At the latch of an outdoor fuse cutout, 100 A has to get from the line lug to two contact jaws that sit on a steel angle. Take the angle's top outer corner as datum. The jaws' feet lie on its top, 1.6 mm thick in all, and the terminal is clamped over them by two M6 bolts 15 mm behind the corner and 16 mm apart. An M8 bolt passes through the angle's upright face, 53 mm below the corner. The lug is bolted to an iron arm by two M6 bolts, 30 and 53 mm out from the upright face and 80 and 83 mm below the corner; the arm's top slopes down 7.7° from square to that face. The conductor's 500 N pull goes through these bolts into the arm. Quantity is 2,000 a year.

The steel angle is a poor conductor, so the current gets its own copper path from the lug to the jaws, in one piece and without a joint between. The strip lies on the arm, climbs the angle's upright face and folds over its top on to the jaws' feet. Every bolt it meets already holds something else, so it needs no fastener of its own.

A section of 30 × 2 mm carries 100 / 60 = 1.7 A/mm². At the 9 mm hole for the M8 bolt it is 100 / (21 × 2) = 2.4 A/mm², still modest.

The lower bend turns 82° and not 90°, because the arm slopes away from the upright by 7.7°. Both bends have an inside radius of 2 mm, one thickness.

Laser cutting and two strokes on the brake suit 2,000 a year without a die.

The model, in FreeCAD:

```python
"""Upper terminal."""

from math import cos, radians, tan
import FreeCAD as App
import Part
from FreeCAD import Vector

RAIL_H = 36
POST_X, POST_H = 298, 432
ARM_AT = (38, 1.5)
ARM_HOLES = (15, 38)
LUG_BOLT_Z = -53
STRIP_W = 30
STRIP_T = 2
STRIP_END = 56
HINGE_X, HINGE_Z, SLOPE = -312, 541, 7.7
LEAF_T = 0.8
LATCH_AT = (617, -80)
SUPPORT_L = 35
JAW_W = 30
JAW_HOLE_Y = 8
CLEAR = {6: 6.6, 8: 9, 10: 11}
TOP_Z = RAIL_H + POST_H
JAW_HOLES = [(-JAW_W / 2, y) for y in (-JAW_HOLE_Y, JAW_HOLE_Y)]


def at(point, y=0):
    return App.Placement(Vector(point[0], y, point[1]), App.Rotation())


ALONG = App.Placement(Vector(), App.Rotation(Vector(0, 1, 0), 90))
HINGE = at((HINGE_X, HINGE_Z))
CARRIER = HINGE * App.Placement(Vector(), App.Rotation(Vector(0, 1, 0), -SLOPE))
LATCH = CARRIER * at(LATCH_AT)
LATCH_CAP = at((POST_X, TOP_Z))
LATCH_ARM = at(ARM_AT)


def fillet_corners(shape, points, radius):
    """Round the edges across the strip that are centred on the points."""
    edges = [e for e in shape.Edges
             if any(e.CenterOfMass.distanceToPoint(p) < 0.001 for p in points)]
    return shape.makeFillet(radius, edges)


def hole(place, diameter, depth=10):
    """Cutter that reaches the depth to both sides of a place."""
    cutter = Part.makeCylinder(diameter / 2, 2 * depth, Vector(0, 0, -depth))
    return cutter.transformed(place.toMatrix())


arm = LATCH.inverse() * LATCH_CAP * LATCH_ARM
end = arm.multVec(Vector(STRIP_END, 0, 0))
slope = radians(SLOPE)
bend_z = end.z + end.x * tan(slope)
path = [
    end,
    Vector(0, 0, bend_z),
    Vector(0, 0, 2 * LEAF_T),
    Vector(2 - SUPPORT_L, 0, 2 * LEAF_T),
]
# The other face of the strip, from the same end
other = [
    arm.multVec(Vector(STRIP_END, 0, STRIP_T)),
    Vector(STRIP_T, 0, bend_z + STRIP_T / cos(slope) - STRIP_T * tan(slope)),
    Vector(STRIP_T, 0, 2 * LEAF_T + STRIP_T),
    Vector(2 - SUPPORT_L, 0, 2 * LEAF_T + STRIP_T),
]

section = Part.Face(Part.makePolygon(path + other[::-1] + [path[0]]))
section.translate(Vector(0, -STRIP_W / 2, 0))
terminal = section.extrude(Vector(0, STRIP_W, 0))
terminal = fillet_corners(terminal, [path[1], other[2]], 2 * STRIP_T)
terminal = fillet_corners(terminal, [other[1], path[2]], STRIP_T)

holes = [hole(at((x, 0), y), CLEAR[6]) for x, y in JAW_HOLES]
holes += [hole(arm * at((x, 0)), CLEAR[6]) for x in ARM_HOLES]
holes.append(hole(at((0, LUG_BOLT_Z)) * ALONG, CLEAR[8]))
terminal = terminal.cut(holes)

result = terminal
Part.show(result)
```
